- Four small feet under the pan carrier of a balance take the force when someone presses too hard on the pan.
- In normal weighing they touch nothing. They must land after the carrier has sunk 1.6 mm.
- Carrier: an aluminium plate 3.42 mm thick, with arms 6 mm wide and a reamed 3 mm hole in each. The pan lies flat on its top.
- Landing face: flat stainless steel, 9.85 mm below the carrier's underside.
- Load: 20 N, possibly all on one foot.
- Whatever hangs on the carrier uses up weighing range, so keep it light.
- They are lifted out with the carrier for cleaning and must not work loose.
- 12,000 a year.

The length follows from the gap: 9.85 − 1.6 = 8.25 mm. It has to be the same on all four, and a plain pin turned and parted off in one chucking gives that cheaply.

Aluminium keeps each leg to about 0.34 g; brass would be three times as heavy. Strength is no issue: 20 N on a 4 mm foot is 20 / 12.6 = 1.6 MPa.

The upper end is a spigot 3.025 mm across, pressed into the reamed 3 mm hole, so there is no screw or glue to work loose. The step from 3 to 4 mm forms a shoulder against the carrier's underside. It sets the height, and it takes the landing force, so the press fit doesn't have to. 4 mm also stays within the 6 mm arm.

The spigot is 3.22 mm long and ends 0.2 mm below the carrier's top, so the pan still lies flat. A short chamfer leads it into the hole.

CAD program (CadQuery, mm):

```python
"""Carrier leg. Hangs from z = 0."""

import cadquery as cq

DECK_Z = 75.4
SHEET = 0.61  # thickness of the pan, of the sheet the legs land on and of the floor under it
FLOOR_Z = DECK_Z + SHEET
PAN_Z = 90.5
ARM_T = 3.42
LEG_D = 4
LEG_SPIGOT = 3
LEG_TIGHT = 0.025
OVERLOAD = 1.6  # the carrier's legs stand so far above the landing face
CARRIER_Z = PAN_Z - SHEET - ARM_T

SPIGOT_H = ARM_T - 0.2
LEG_H = CARRIER_Z - FLOOR_Z - SHEET - OVERLOAD

r = (LEG_SPIGOT + LEG_TIGHT) / 2
leg = (
    cq.Workplane("XZ")
    .polyline([(0, -LEG_H), (LEG_D / 2, -LEG_H), (LEG_D / 2, 0), (r, 0), (r, SPIGOT_H - 0.4), (r - 0.3, SPIGOT_H), (0, SPIGOT_H)])
    .close()
    .revolve(360, (0, 0, 0), (0, 1, 0))
)

result = leg
```
